Design the shaft that brings a servo motor's torque into a robot joint reducer: 1.9 N m at 1,615 rpm, 9.7 N m at an emergency stop. Measured from the reducer's closed output face, the motor's shoulder stands at 111 mm; its shaft is 14 h6 x 30 with a 5 mm key to DIN 6885, and is the only support. At the other end it drives two opposite gears, 26.75 mm off the axis and 4.5 to 11 mm from the face, which must turn 2.667 times slower. They have 32 teeth of module 1.25, 25° pressure angle and a profile shift of -0.61. The shaft is plugged in from the motor's side through passages that leave 17.5 mm clear up to 65 mm from the face. A 30 x 42 lip seal in the motor's flange runs on it between 77 and 92 mm. Production is 3,000 a year.

The ratio asks for 12 teeth, cut directly on the shaft. At 25° so few teeth escape undercut; at 20° they wouldn't. Full-height tips would measure 17.6 mm and jam in the 17.5 mm passage, so they are cut back to 16.8 mm.

I turn it from 16MnCr5 bar and carburise it: teeth and seal land need a hard skin, the core stays tough. An 11 mm neck, 13 mm long, gives the hob room to run out. At 9.7 N m it sees 16 × 9.7 / (π × 0.011³) = 37 MPa. A 16 mm shank leads back to the 30 mm hub.

The hub's land is ground for the seal, with a 20° lead-in to spare the lip. The 14 mm bore is 32 mm deep, with a wider groove at its floor where the keyway broach's chips collect. An M5 set screw bears on the key at 99 mm, behind the land. Carburising stops short of its thread.

The part in FreeCAD (millimetres):

```python
"""Input shaft."""

import math
import FreeCAD as App
import Part
from FreeCAD import Vector


class Corner:
    def __init__(self, r, z, chamfer=0, fillet=0):
        self.r, self.z, self.chamfer, self.fillet = r, z, chamfer, fillet


class Teeth:
    def __init__(self, count, module, angle, shift, thinned, outside):
        self.count, self.module, self.angle = count, module, angle
        self.shift, self.thinned, self.outside = shift, thinned, outside


EDGE = 0.5
SMALL_EDGE = 0.3
CENTRE_D, CENTRE_PILOT_D, CENTRE_DEPTH = 2.6, 1.2, 3
MODULE, PRESSURE_ANGLE = 1.25, 25
BACKLASH = 0.03  # off each tooth
PINION = Teeth(12, MODULE, PRESSURE_ANGLE, 0.05, BACKLASH, 16.8)
TIP_Z = 2
INPUT_END = 111
DRILL_POINT = 140
PINION_END, HOB_ROOM, INPUT_NECK_D, INPUT_NECK_ROOT = 12, 13, 11, 2
SHANK_D, SHANK_ROOT, COUPLING_Z = 16, 2, 74
COUPLING_D = 30
LAND_LEAD = 3
LAND_LEAD_ANGLE = 20
MOTOR_D, MOTOR_DEPTH, MOTOR_KEY_W, MOTOR_KEYWAY_TO = 14, 32, 5, 9.3  # H7, for a servo motor's shaft 14 h6 x 30 with DIN 6885 key
CHIP_ROOM_D, CHIP_ROOM_W, MOTOR_DRILL, MOTOR_DRILLED = 19.4, 4, 13, 33
SET_SCREW_D = 5
SET_SCREW_Z = 99
ORIGIN, AXIS_Z = Vector(0, 0, 0), Vector(0, 0, 1)


def polar(r, angle):
    return Vector(r * math.cos(angle), r * math.sin(angle), 0)


INPUT_OUTSIDE = [
    Corner(PINION.outside / 2, TIP_Z, SMALL_EDGE), Corner(PINION.outside / 2, PINION_END),
    Corner(INPUT_NECK_D / 2, PINION_END, fillet=INPUT_NECK_ROOT), Corner(INPUT_NECK_D / 2, PINION_END + HOB_ROOM, fillet=INPUT_NECK_ROOT),
    Corner(SHANK_D / 2, PINION_END + HOB_ROOM), Corner(SHANK_D / 2, COUPLING_Z, fillet=SHANK_ROOT),
    Corner(COUPLING_D / 2 - LAND_LEAD * math.tan(math.radians(LAND_LEAD_ANGLE)), COUPLING_Z), Corner(COUPLING_D / 2, COUPLING_Z + LAND_LEAD),
    Corner(COUPLING_D / 2, INPUT_END, EDGE)]
MOTOR_BORE = [Corner(MOTOR_D / 2, INPUT_END, EDGE), Corner(MOTOR_D / 2, INPUT_END - MOTOR_DEPTH)]


def half_section(corners):
    """A face to revolve about Z, with its chamfers and fillets."""
    points = [Vector(c.r, 0, c.z) for c in corners]
    turns = []
    for i, c in enumerate(corners):
        p = points[i]
        before = (points[i - 1] - p).normalize()
        after = (points[(i + 1) % len(points)] - p).normalize()
        if c.chamfer:
            start, end = p + before * c.chamfer, p + after * c.chamfer
            turns.append((start, end, Part.makeLine(start, end)))
        elif c.fillet:
            half = before.getAngle(after) / 2
            back = c.fillet / math.tan(half)
            start, end = p + before * back, p + after * back
            middle = p + (before + after).normalize() * (c.fillet / math.sin(half) - c.fillet)
            turns.append((start, end, Part.Arc(start, middle, end).toShape()))
        else:
            turns.append((p, p, None))
    edges = []
    for i, (start, end, edge) in enumerate(turns):
        if edge:
            edges.append(edge)
        edges.append(Part.makeLine(end, turns[(i + 1) % len(turns)][0]))
    return Part.Face(Part.Wire(edges))


def centre_hole(z, way):
    """The half section of a 60 degree centre hole in the end face at z."""
    cone = (CENTRE_D - CENTRE_PILOT_D) / 2 / math.tan(math.radians(30))
    point = CENTRE_PILOT_D / 2 / math.tan(math.radians(59))
    return half_section([Corner(0, z), Corner(CENTRE_D / 2, z), Corner(CENTRE_PILOT_D / 2, z + way * cone),
                         Corner(CENTRE_PILOT_D / 2, z + way * (CENTRE_DEPTH - point)), Corner(0, z + way * CENTRE_DEPTH)])


def flank_angle(teeth, r):
    """From the middle of a gap to its involute flank at radius r, in radians."""
    alpha, pitch = math.radians(teeth.angle), teeth.module * teeth.count / 2
    half_tooth = (teeth.module * (math.pi / 2 + 2 * teeth.shift * math.tan(alpha)) - teeth.thinned) / 2
    roll = math.acos(pitch * math.cos(alpha) / r)
    return math.pi / teeth.count - half_tooth / pitch - (math.tan(alpha) - alpha) + math.tan(roll) - roll


def spline(points):
    curve = Part.BSplineCurve()
    curve.interpolate(points)
    return curve.toShape()


def tooth_gaps(teeth, first):
    """The gaps of involute teeth as their hob leaves them; first is the angle of the first one."""
    alpha, pitch, beyond = math.radians(teeth.angle), teeth.module * teeth.count / 2, teeth.outside / 2 + 0.16 * teeth.module
    hob_tip = 0.3 * teeth.module
    sunk = teeth.module * (1.25 - teeth.shift) - hob_tip
    aside = pitch * flank_angle(teeth, pitch) - sunk * math.tan(alpha) - hob_tip / math.cos(alpha)

    def root(lean):
        x, y = pitch - sunk - hob_tip * math.cos(lean), sunk * math.tan(lean) + hob_tip * math.sin(lean)
        return math.hypot(x, y), math.atan2(y, x) + (aside - sunk * math.tan(lean)) / pitch

    blend = [root((math.pi / 2 - alpha) * i / 5) for i in range(6)]
    flank = [(r, flank_angle(teeth, r)) for r in (blend[-1][0] + (beyond - blend[-1][0]) * i / 6 for i in range(1, 7))]
    left, right = ([polar(r, side * a) for r, a in blend + flank] for side in (1, -1))
    gap = Part.Face(Part.Wire([
        spline(left[:6]),
        spline(left[5:]),
        Part.Arc(left[-1], Vector(beyond, 0, 0), right[-1]).toShape(),
        spline(right[5:]),
        spline(right[:6]),
        Part.Arc(right[0], Vector(blend[0][0], 0, 0), left[0]).toShape()]))
    return [gap.rotated(ORIGIN, AXIS_Z, first + 360 * i / teeth.count) for i in range(teeth.count)]


floor = INPUT_END - MOTOR_DRILLED
point = MOTOR_DRILL / 2 / math.tan(math.radians(DRILL_POINT / 2))
shaft = half_section([Corner(0, TIP_Z), *INPUT_OUTSIDE, *MOTOR_BORE, Corner(MOTOR_DRILL / 2, INPUT_END - MOTOR_DEPTH),
                      Corner(MOTOR_DRILL / 2, floor), Corner(0, floor - point)]).revolve(ORIGIN, AXIS_Z, 360)
shaft = shaft.cut([gap.extrude(Vector(0, 0, PINION_END + INPUT_NECK_ROOT))
                   for gap in tooth_gaps(PINION, 180 / PINION.count)]).removeSplitter()
shaft = shaft.cut(centre_hole(TIP_Z, 1).revolve(ORIGIN, AXIS_Z, 360))

bore_end = INPUT_END - MOTOR_DEPTH
shaft = shaft.cut(Part.makeCylinder(CHIP_ROOM_D / 2, CHIP_ROOM_W, Vector(0, 0, bore_end))).removeSplitter()
shaft = shaft.cut(Part.makeBox(MOTOR_KEYWAY_TO, MOTOR_KEY_W, MOTOR_DEPTH, Vector(0, -MOTOR_KEY_W / 2, bore_end))).removeSplitter()
shaft = shaft.cut(Part.makeCylinder(SET_SCREW_D / 2, COUPLING_D / 2 - MOTOR_KEYWAY_TO,
                                    Vector(COUPLING_D / 2, 0, SET_SCREW_Z), Vector(-1, 0, 0)))

result = shaft.removeSplitter()
Part.show(result)
```
